Four power leads and a signal cable leave a multicopter's sealed hub through a round 30 mm bore in the root of an arm. Something must close that bore against splashed water and hold the cables, so that folding the arm draws on their slack and not on the plug inside the hub. From the bore's axis, the 6 mm leads lie 6 mm to each side and 5 mm up and down, and the 4 mm signal cable runs in the middle. The plugs are already on when it is fitted. The yearly need is 240.

One soft disc can both seal and grip if the bore squeezes it. I make it 31 mm across for the 30 mm bore, and 4 mm thick. The cable holes have the cables' own diameters, 6 and 4 mm, so the squeeze from the rim closes them onto the sheaths.

The layout leaves 2.8 mm of rubber between the middle hole and each lead, and 4.7 mm outside the leads.

EPDM stands up to water and weather. A flat disc can be stamped from sheet with a simple cutting die, where a moulded grommet would need a mould for 240 pieces a year. Because the plugs won't pass the holes, a knife cut from the rim to each hole lets the disc go round the finished leads. The bore then presses the cuts shut.

CAD program (OpenSCAD, mm):

```openscad
// Lead grommet. Squeezed into the root block, it seals the hub and grips the leads, so that folding pulls on their slack and not on the plug.

$fn = 96;

GROMMET_T = 4;
ROOT_BORE = 30;
LEAD_D = 6;
LEAD_GAUGE = [6, 5];
SIGNAL_D = 4;
QUARTERS = [[1, 1], [-1, 1], [-1, -1], [1, -1]];
eps = 0.01;

// Upright holes through a plate that lies on z = 0.
module through(points, d, t) {
    for (p = points)
        translate([p[0], p[1], -eps])
            cylinder(d = d, h = t + 2 * eps);
}

function quartered(p) = [for (s = QUARTERS) [s[0] * p[0], s[1] * p[1]]];

// a knife cut from the rim to each hole lets it go round the finished leads
module grommet() {
    difference() {
        cylinder(r = ROOT_BORE / 2 + 0.5, h = GROMMET_T);
        through(quartered(LEAD_GAUGE), LEAD_D, GROMMET_T);
        through([[0, 0]], SIGNAL_D, GROMMET_T);
    }
}

grommet();
```
